Film tension in a coating machine is evened out by a roller that swings about a shaft. Design the rear one of the two arms that join roller and shaft.

- Datum: the shaft's axis and the arm's front face.
- The shaft's seat is 30.06 in diameter and 12 long. Behind it stands a collar 55 across. The arm must turn with the shaft without slipping.
- The roller's axle lies 100 to one side, and a rod that ties the two arms together 100 to the other. Both come from the front, with an M16 x 1.5 end 12 long and a shoulder, 38 across on the axle and 40 on the rod.
- The film pulls on the roller with up to 240 N. Take all of it on this arm: 24 N m.
- A film break may put 200 N m on it, an estimate to be tested.
- It works beside film in clean air and is wiped with solvent, so nothing may flake off.
- 12 a year.

The arm is a flat bar of 304, milled from plate and left bare, because paint could flake onto the film or come off with solvent.

Its three holes are in line: 30 mm for the shaft, and M16 x 1.5 at 100 mm to each side. The shaft's seat is 0.06 larger than the bore, and this press fit carries the film's torque; its grip in a film break is to be tested. A hub 62 across leaves 16 mm of metal around it and covers the shaft's 55 mm collar.

The ends are rounded to 44 across, which gives the 38 and 40 mm shoulders a full seat. Straight flanks taper from hub to ends, as the bending moment does.

The 12 mm thickness matches the length of the shaft's seat and of the threaded ends. The section across the bore is the weakest, with about 6800 mm³. The film's 24 N m puts 4 N/mm² on it, and a shock of 200 N m would put 29.

The press fit loads the bore far more: 0.06 on 30 would put about 400 N/mm² there if the metal stayed elastic, and 304 yields at about 205. So a ring of metal round the bore gives as the arm is pressed on. The pressure at which that begins, about 78 N/mm², already holds some 130 N m at a friction of 0.1. That is ample for the film's 24 N m, but does not prove the 200 N m of a film break.

CAD program (CadQuery, mm):

```python
"""Dancer rear arm. The middle hole is pressed onto the shaft; the roller's axle and the tie rod are screwed into the outer two."""

import math
import cadquery as cq

JOURNAL = 30
DANCER_ARM = 100
ARM_T = 12

middle = JOURNAL
ends = 16

hub, tip = 31, 22
lean = math.asin((hub - tip) / DANCER_ARM)
upper = [(x + s * r * math.sin(lean), r * math.cos(lean)) for x, r, s in ((-DANCER_ARM, tip, -1), (0, hub, -1), (0, hub, 1), (DANCER_ARM, tip, 1))]
a, b, c, d = upper

arm = (
    cq.Workplane("XZ")
    .moveTo(*a)
    .lineTo(*b)
    .threePointArc((0, hub), c)
    .lineTo(*d)
    .threePointArc((DANCER_ARM + tip, 0), (d[0], -d[1]))
    .lineTo(c[0], -c[1])
    .threePointArc((0, -hub), (b[0], -b[1]))
    .lineTo(a[0], -a[1])
    .threePointArc((-DANCER_ARM - tip, 0), a)
    .close()
    .pushPoints([(0, 0)])
    .circle(middle / 2)
    .pushPoints([(-DANCER_ARM, 0), (DANCER_ARM, 0)])
    .circle(ends / 2)
    .extrude(-ARM_T)
)

result = arm
```
